A fitter changes the encoder battery of a palletizing arm by taking off this small cover with the pack attached, so 300 a year are needed that seal against dust and survive careless handling. From the centre of the opening, which is 84 × 40 mm in a flat steel panel, there are four M4 threads on 94 × 50 mm with a 1 mm gasket between, and the pack, 58 × 32 × 18 mm, hangs inside on two M3 screws 68 mm apart that pass through 2 mm thick ears. Neighbouring fittings leave 114 × 76 mm round that centre.

The hatch has two jobs: press the gasket evenly and carry a light pack. A flat piece of S235 does both. The outline is cut by laser and the holes are made on the mill.

It measures 108 × 64 mm, which overlaps the opening by 12 mm all round. The M4 holes lie 5 mm outside the opening and 7 mm inside the rim, so there is gasket on both sides of each screw.

The thickness is 4 mm. That keeps the cover flat between screws and gives the M3 threads eight pitches, so the pack needs no nuts. An M3 × 6 screw through a 2 mm ear fills the thread and ends flush outside. The corners are rounded to 6 mm and the edges tumbled, because the piece is handled at every battery change.

CAD program (CadQuery, mm):

```python
"""Battery hatch."""

import cadquery as cq

CLEARANCE = {3: 3.4, 4: 4.5, 5: 5.5, 6: 6.6, 8: 9, 10: 11}
PLATE_T = 4
BATTERY_HOLES = 68
HATCH = (108, 64)
HATCH_SCREWS = (94, 50)


def hatch_blank():
    return cq.Workplane("XY").rect(*HATCH).extrude(PLATE_T).edges("|Z").fillet(6)


def make_battery_hatch():
    return (
        hatch_blank()
        .faces(">Z")
        .workplane(origin=(0, 0, PLATE_T))
        .rarray(*HATCH_SCREWS, 2, 2)
        .hole(CLEARANCE[4])
        .faces(">Z")
        .workplane(origin=(0, 0, PLATE_T))
        .pushPoints([(BATTERY_HOLES / 2, 0), (-BATTERY_HOLES / 2, 0)])
        .hole(3)
    )


result = make_battery_hatch()
```
